The ring of our spinner has sixteen sides. On seven of them, a pair of flat plates must span from corner to corner and, on most, take a spoke or a counterweight.

Put the datum midway between the two corner axles, with y toward the ring's centre. The axles are upright at x = ±16 mm, y = 0. They are crosses 4.78 mm across with 1.84 mm arms, one arm along x, and the plate must be keyed to them. The spoke's 4.8 mm pins pass upright at x = 0, y = 0.44 and 16.44 mm. Each has a collar 6.0 mm across, which reaches 0.9 mm down into the plates' layer from its upper face and must be sunk into the plate. That line of corner axles lies 80.44 mm from the ring's axis, while the hub's grid counts in whole 8 mm steps.

Two plates share one 8.0 mm layer. In a hard hit each takes 60 N along y from the spoke. Axles go in by hand. Yearly need: 70,000.

Two plates in an 8.0 mm layer give each one 3.9 mm of thickness. A base bar 8 mm wide joins the corner axles, a column of the same width takes the spoke's pins, and two slanting struts 2.2 mm wide brace the column to the corners.

The column's holes start 0.44 mm in from the base line. That brings them to 80, 72 and 64 mm from the ring's axis, so a straight spoke meets the hub's grid without strain.

Under 60 N each corner takes 30 N. At the round holes 8 mm in from the corners, the base bar alone sees 240 N mm, about 9 MPa, before the struts help. ABS is enough.

The corner holes are crosses that grip on one pair of tips, so axles go in by hand. A two-plate mould parted at half thickness forms every hole.

The part in CadQuery (millimetres):

```python
"""Triangle."""

import math
import cadquery as cq

PITCH = 8.0
BEAM_H, THIN_H = 7.8, 3.9  # along the holes, half-height pieces
HOLE, RECESS, RECESS_DEEP = 4.9, 6.2, 0.8  # round hole, and the recess at each of its mouths
CROSS = 4.82
CROSS_ARM = 1.86
CROSS_GRIP = 4.7  # across the one pair of a cross hole's tips that grips
SEAT = (PITCH - BEAM_H) / 2 + RECESS_DEEP  # from a grid plane to the floor of a recess
DRAFT = 0.6
SLOPE = math.tan(math.radians(DRAFT))
SIDES, SIDE = 16, 4 * PITCH
BEND = 360 / SIDES
APOTHEM = SIDE / 2 / math.tan(math.radians(BEND / 2))
SPOKE_SET = APOTHEM - 10 * PITCH  # brings the spoke holes back onto the grid

ROUND_HOLES = [(-PITCH, 0), (PITCH, 0)] + [(0, SPOKE_SET + n * PITCH) for n in range(3)]
CROSS_HOLES = [(-2 * PITCH, 0), (2 * PITCH, 0)]


def both_ends(half):
    """A profile (r, z) and its mirror image below z = 0."""
    return half + [(r, -z) for r, z in reversed(half) if z]


def round_hole(high=BEAM_H):
    floor, mouth = high / 2 * PITCH / BEAM_H - SEAT, high / 2 + 0.02
    profile = both_ends([(HOLE / 2, 0), (HOLE / 2 + floor * SLOPE, floor), (RECESS / 2 - 0.02, floor), (RECESS / 2, mouth), (0, mouth)])
    return cq.Workplane("XZ").polyline(profile).close().revolve(360, (0, 0, 0), (0, 1, 0))


def cross_seat(z, wider=0):
    """The section of a cross hole. Its flanks carry the torque; only the tips on y grip, so that the hub springs oval over the axle."""
    a = (CROSS_ARM + wider) / 2
    r, grip = (CROSS + wider) / 2, (CROSS_GRIP + wider) / 2
    x, y = math.sqrt(r**2 - a**2), math.sqrt(grip**2 - a**2)
    return (
        cq.Workplane("XY", origin=(0, 0, z))
        .moveTo(x, -a)
        .threePointArc((r, 0), (x, a))
        .lineTo(a, a)
        .lineTo(a, y)
        .threePointArc((0, grip), (-a, y))
        .lineTo(-a, a)
        .lineTo(-x, a)
        .threePointArc((-r, 0), (-x, -a))
        .lineTo(-a, -a)
        .lineTo(-a, -y)
        .threePointArc((0, -grip), (a, -y))
        .lineTo(a, -a)
        .close()
    )


def cross_hole(high=BEAM_H):
    """Opens from its waist to both mouths."""
    half = high / 2 + 0.02
    waist, mouth = cross_seat(0), cross_seat(half, 2 * half * SLOPE)
    tool = cq.Solid.makeLoft([waist.val(), mouth.val()], True)
    return cq.Workplane(obj=tool).mirror("XY", union=True)


def link(a, b, width):
    """A round-ended strip from a to b."""
    return (
        cq.Workplane("XY", origin=(0, 0, -THIN_H / 2))
        .center((a[0] + b[0]) / 2, (a[1] + b[1]) / 2)
        .slot2D(math.dist(a, b) + width, width, math.degrees(math.atan2(b[1] - a[1], b[0] - a[0])))
        .extrude(THIN_H)
    )


apex = 2 * PITCH + SPOKE_SET
plate = link((-2 * PITCH, 0), (2 * PITCH, 0), PITCH)
plate = plate.union(link((0, PITCH / 4), (0, apex), PITCH))
for side in (-1, 1):
    plate = plate.union(link((side * (2 * PITCH + 1), 1.5), (side * 1.5, apex + 1), 2.2))

for places, tool in ((ROUND_HOLES, round_hole(THIN_H)), (CROSS_HOLES, cross_hole(THIN_H))):
    for x, y in places:
        plate = plate.cut(tool.translate((x, y, 0)))

result = plate
```
